This side plate of a sea-fishing reel carries a spool bearing and the line alarm. Datum: spool axis and the plate's inner face, heights outward, Y toward the harness eye; mm.

- Two rings, 92 outside and 90 inside, cup the rim. The inner one reaches height 2.1; the outer seats at 7, reaches back to 5.5 and has a 76.6 bore.
- Seven M2.5 screws at radius 41.5: 0, ±94, ±133, ±168° from Y.
- Harness strip, 16 × 2.5, let into the inner face from radius 37.3 outward.
- Spool rim, 72.4 across, enters 1.6.
- Threaded brass ring, 19 × 4.4, flush at height 10.5, takes a 16 mm bearing cap.
- Alarm tongue at heights 1.6 to 3.1; its 5 mm shank slides from X 23 to 26.5.
- Alarm spring at heights 1.95 to 2.75, on two 2.2 × 6.5 tapping screws at (-20.5, ±4.5).
- Bearing load 120 N; sea water; 20,000 a year.

The plate needs many pockets, a captive threaded ring and no corrosion, so I compression-mould it in phenolic round the brass ring.

- It is 7 mm thick at the rim and 10.5 in the middle, where the threaded ring needs its length. A ledge 1.2 wide and 2.8 thick backs that ring on its inner side. The bearing cap also pulls the ring outward and turns it, and in a plain cylindrical seat only the phenolic's shrinkage would grip it. So a rib 1.5 wide and 0.5 high runs round the seat at heights 7.55 to 9.05 and fills a groove in the ring, against the pull; a knurl holds the ring against turning. I ask the ring's designer for both: the groove, 1.5 wide and 0.5 deep round the ring's middle, which leaves 1 of brass outside the 16 mm thread, and a knurled outside within the 19. The phenolic takes the knurl's print in the mould, so the program doesn't draw it.
- The rim is 89.8 across under the metal rings and about 91.9 between them, nearly flush, with 1° of draft on the visible band.
- The inner recess is 3.3 deep. It clears the spool's rim and leaves 0.2 over the tongue, with a 7.2 web behind.
- The shank's slot narrows outward to 5.2, so its core draws inward.
- Two pads, 0.55 high, hold the alarm spring at its height. Their screw holes stop 1.5 short of the outer face, which stays unbroken there.

The part in FreeCAD (millimetres):

```python
"""Left plate."""

import FreeCAD as App
import Part
from FreeCAD import Vector
from math import cos, radians, sin, tan

draft = 1
plate_d = 92
ring_t = 1
inner_ring_h = 3.1
outer_ring_h = 2.5
inner_ring_bore, outer_ring_bore = 73, 76.6
left_rim = 7
plate_h = 10.5
screw_circle = 41.5
screw_hole = 2.7
pillar_angles = (0, 94, -94, 133, -133)
lug_w = 16
lug_t = 2.5
foot_angles = (168, -168)
skirt_bore = 70
insert_d = 19
insert_h = 4.4
insert_groove_w, insert_groove_depth = 1.5, 0.5
cup_thread = 16
recess_h = 3.3
click_t = 1.5
click_play = 0.2
button_x = 26.5
button_travel = 3.5
button_shank = 5
horseshoe_t = 0.8
click_screws = [(-20.5, 4.5), (-20.5, -4.5)]
tongue_z = recess_h - click_play - click_t
horseshoe_z = tongue_z + (click_t - horseshoe_t) / 2

origin = Vector(0, 0, 0)
z_axis = Vector(0, 0, 1)


def polar(r, angle):
    return r * cos(radians(angle)), r * sin(radians(angle))


def on_rim(angles):
    return [polar(screw_circle, 90 + a) for a in angles]


frame_holes = on_rim(pillar_angles + foot_angles)


def rod(d, z0, z1, *at):
    """A cylinder from z0 to z1, at each place given or on the axis."""
    return Part.makeCompound([Part.makeCylinder(d / 2, z1 - z0, Vector(x, y, z0)) for x, y in at or [(0, 0)]])


def pin(d, z0, z1, *at):
    """A mould's core pin, d at its tip."""
    root = d / 2 + (z1 - z0) * tan(radians(0.55))
    return Part.makeCompound([Part.makeCone(root, d / 2, z1 - z0, Vector(x, y, z0)) for x, y in at])


def turned(*points):
    """Revolves an outline of (r, z) about Z."""
    outline = Part.makePolygon([Vector(r, 0, z) for r, z in points + points[:1]])
    return Part.Face(outline).revolve(origin, z_axis, 360)


def band(rim):
    """Where the plate shows between its rings."""
    return inner_ring_h - ring_t + 0.25, rim + ring_t - outer_ring_h - 0.25


def circles(shape):
    return [e for e in shape.Edges if isinstance(e.Curve, Part.Circle)]


def plate_disc(rim):
    r, (low, high) = plate_d / 2 - 0.03, band(rim)
    step, crown = plate_d / 2 - ring_t - 0.1, outer_ring_bore / 2 - 0.7
    disc = turned((0, 0), (step, 0), (step, low), (r, low), (r - (high - low) * tan(radians(draft)), high), (step, high),
                  (step, rim), (crown, rim), (crown - 0.5, plate_h), (0, plate_h))
    disc = disc.makeFillet(1.5, [e for e in circles(disc) if e.Curve.Center.z > plate_h - 0.001])
    return disc.makeFillet(0.5, [
        e for e in circles(disc)
        if abs(e.Curve.Radius - step) < 0.001 and not low - 0.01 < e.Curve.Center.z < high + 0.01
    ])


# the clicker's room, with two pads left for the spring
recess = turned((0, 0), (inner_ring_bore / 2 + 0.4, 0), (inner_ring_bore / 2 + 0.3, 2.5), (32, recess_h), (0, recess_h))
recess = recess.cut(rod(6, horseshoe_z + horseshoe_t, recess_h, *click_screws))

# the button's slot
slot_r = (button_shank + 0.4) / 2
slot_top_r = slot_r - plate_h * tan(radians(0.6))
slot_end = Part.makeCone(slot_r, slot_top_r, plate_h, origin, z_axis, 180)
slot_section = Part.makePolygon([
    Vector(button_x - button_travel, y, z)
    for y, z in [(-slot_r, 0), (slot_r, 0), (slot_top_r, plate_h), (-slot_top_r, plate_h), (-slot_r, 0)]
])
button_slot = Part.Face(slot_section).extrude(Vector(button_travel, 0, 0)).multiFuse([
    slot_end.rotated(origin, z_axis, 90).translated(Vector(button_x - button_travel, 0, 0)),
    slot_end.rotated(origin, z_axis, -90).translated(Vector(button_x, 0, 0)),
])

# the lug's seat
lug_seat = Part.makeBox(lug_w + 0.3, plate_d - skirt_bore, lug_t,
                        Vector(-(lug_w + 0.3) / 2, plate_d / 2 - (plate_d - skirt_bore) / 2, 0))

# the threaded ring's seat, with a rib that fills the ring's groove; the print of the ring's knurl isn't drawn
seat_r, rib_r = insert_d / 2, insert_d / 2 - insert_groove_depth
rib_z = plate_h - (insert_h + insert_groove_w) / 2
insert_seat = turned((0, plate_h - insert_h), (seat_r, plate_h - insert_h), (seat_r, rib_z), (rib_r, rib_z),
                     (rib_r, rib_z + insert_groove_w), (seat_r, rib_z + insert_groove_w), (seat_r, plate_h), (0, plate_h))

result = (
    plate_disc(left_rim)
    .cut(recess)
    .cut(rod(cup_thread + 0.6, recess_h, plate_h - insert_h))
    .cut(pin(1.8, horseshoe_z, plate_h - 1.5, *click_screws))
    .cut(button_slot)
    .cut(pin(screw_hole, 0, left_rim, *frame_holes))
    .cut(lug_seat)
    .cut(insert_seat)
    .removeSplitter()
)
Part.show(result)
```
